- Quantity: 480 a year.
- Job: the metal hinge inside the outer segment of a prosthetic finger. It turns on the middle joint and carries a nylon fingertip.
- Datum: joint axis; x to the fingertip, z to the back.
- Joint: a pressed bush, 4 mm outside and 7.7 mm long, between cheeks 7.9 mm apart.
- Coupling link: 1.52 mm thick, with a 4 mm eye on a 2 mm pressed pin, 6 mm long, at x 3.5, z −3.5. It pulls with up to 640 N and swings about 100°.
- Return spring: a coil 5.5 mm across and under 5 mm long, wound round the bush.
- Fingertip: slides on from the front and is held by one M2 screw from the palm side at x 13. Its room for this part ends at x 17.3.
- Load: 50 N on the fingertip's pad at x 30.

A 2 mm pin under 640 N would work loose in nylon, so the joint is a small 7075 block, 7.5 mm wide.

Outline, cross holes and both slots are milled from one side, in one set-up, the slots with disc cutters. Only the pin's reaming and the M2 thread need a jig.

A 5 mm slot takes the spring and leaves a 1.25 mm cheek at each side to hold the bush. Its floor is 3.1 mm from the axis, which clears the coil by 0.35 mm. A narrower slot, 1.7 mm, guides the link's eye. Inside its chamfered ends the pin is held over 1.95 mm at each side, and bears with 640 / (2 × 2 × 1.95) = 82 MPa.

In front, a tang 4.2 mm deep runs to x 17 for the fingertip. At its root, where the link's slot leaves 5.8 mm of width, 50 N makes 50 × 23.2 = 1,160 N·mm, or 68 MPa, far below the alloy's limit.

CAD program (build123d, mm):

```python
"""Tip frame."""

import math
from functools import cache
from build123d import *

PRESS = 0.01
PIN = 2
WIDE_CORNER = 2.1
FINGER_BUSH = (4, 7.7)
TONGUE_WIDTH = 7.5
LINK_SLOT = 1.7
END_PIN = (4.9, -45)
TANG_END, TANG_LOW, TANG_TOP, TIP_SCREW = 17, -4.2, 0, (13, -6.7)
SPRING_ROOM, SPRING_FLOOR, EYE_FLOOR = 5, 3.1, 6.8  # slots of the tip frame


def polar(radius, angle, centre=(0, 0)):
    return centre[0] + radius * math.cos(math.radians(angle)), centre[1] + radius * math.sin(math.radians(angle))


def heading(a, b):
    return math.degrees(math.atan2(b[1] - a[1], b[0] - a[0]))


def belt(*pulleys):
    """The face inside a belt laid anticlockwise round circles (x, y, r); a negative r is a hollow, 0 a sharp corner."""
    runs = []
    for a, b in zip(pulleys, pulleys[1:] + pulleys[:1]):
        normal = heading(a, b) - math.degrees(math.acos((a[2] - b[2]) / math.dist(a[:2], b[:2])))
        runs.append((polar(a[2], normal, a), polar(b[2], normal, b)))
    edges = []
    for (start, end), (following, _) in zip(runs, runs[1:] + runs[:1]):
        edges.append(Edge.make_line(start, end))
        if math.dist(end, following) > 1e-6:
            edges.append(Edge.make_tangent_arc(end, Vector(end) - Vector(start), following))
    return Face(Wire(edges))


def block(x, y, z):
    return Solid.make_box(x[1] - x[0], y[1] - y[0], z[1] - z[0], Plane((x[0], y[0], z[0])))


def rod(d, start, end):
    along = Vector(end) - Vector(start)
    return Solid.make_cylinder(d / 2, along.length, Plane(start, z_dir=along))


def cross_hole(d, x=0, z=0, half=30):
    return rod(d, (x, -half, z), (x, half, z))


def tip_profile():
    return belt((0, 0, 3.3), (*polar(*END_PIN), 2.2), (7.4, TANG_LOW - WIDE_CORNER, -WIDE_CORNER), (TANG_END - 1, TANG_LOW + 1, 1), (TANG_END - 1, TANG_TOP - 1, 1),
                (5.4, TANG_TOP + WIDE_CORNER, -WIDE_CORNER))


@cache
def make_tip_frame():  # carries the middle joint and the link's pin in metal
    with BuildPart() as frame:
        with BuildSketch(Plane.XZ):
            add(tip_profile())
        extrude(amount=TONGUE_WIDTH / 2, both=True)
        add(Rot(0, -END_PIN[1], 0) * block((-15, SPRING_FLOOR), (-SPRING_ROOM / 2, SPRING_ROOM / 2), (-15, 15)), mode=Mode.SUBTRACT)
        add(block((-15, EYE_FLOOR), (-LINK_SLOT / 2, LINK_SLOT / 2), (-15, 15)), mode=Mode.SUBTRACT)
        add([cross_hole(FINGER_BUSH[0]), cross_hole(PIN - PRESS, *polar(*END_PIN)), rod(2, (TIP_SCREW[0], 0, TANG_LOW), (TIP_SCREW[0], 0, TANG_TOP))], mode=Mode.SUBTRACT)
    return frame.part


result = make_tip_frame()
```
